A crumb pan hangs under a bakery conveyor on two supports, one along each long edge. Design the support; with two on every machine we need 200 a year.

Take the lower edge of the conveyor's side walls as datum. The walls are 3 mm stainless 304, and their outer faces are 368 mm apart. The supports run across from wall to wall and stay on for good. The returning belt passes 1.5 mm above the datum, between the walls.

The pan is 208 mm wide, 384 mm long and 14 mm high. The user draws it out lengthwise, to the front. A scraper between the supports hangs 13 mm below the datum, and the pan has to pass under it. Full, the pan weighs about 3 kg. Wet dough and washing water drip on everything here.

The support has to reach under the pan while nothing rises above the walls' edge, where the belt passes. A C-shaped channel does this, folded from 2 mm stainless 304, which welds to the frame and does not rust.

Its upper flange is 16 mm wide and lies flat against the lower edges of both walls, where it is TIG welded. The web drops so that the pan stands 30 mm below the datum. The pan's rim is then 16 mm down, 3 mm clear of the scraper.

The lower flange is 24 mm wide, web included. With 4 mm of play at the web, the pan's edge lies on 18 mm of it. The 3 kg load hardly matters; the size is set by grip and folding.

At 384 mm the channel is as long as the pan, so the pan is carried from end to end.

The model, in CadQuery:

```python
"""Pan support."""

import cadquery as cq

BEND_R = {1: 1, 1.5: 1.6, 2: 2.5, 3: 4, 8: 13}
T = 2
BED_W = 368

result = (
    cq.Workplane("XZ")
    .polyline([
        (16, 0), (0, 0), (0, -32), (24, -32),
        (24, -32 + T), (T, -32 + T), (T, -T), (16, -T),
    ])
    .close()
    .extrude(BED_W / 2 + 8, both=True)
    # inside of the bends, then outside
    .edges("|Y and >>X[1]").fillet(BEND_R[T])
    .edges("|Y and <X").fillet(BEND_R[T] + T)
)
```
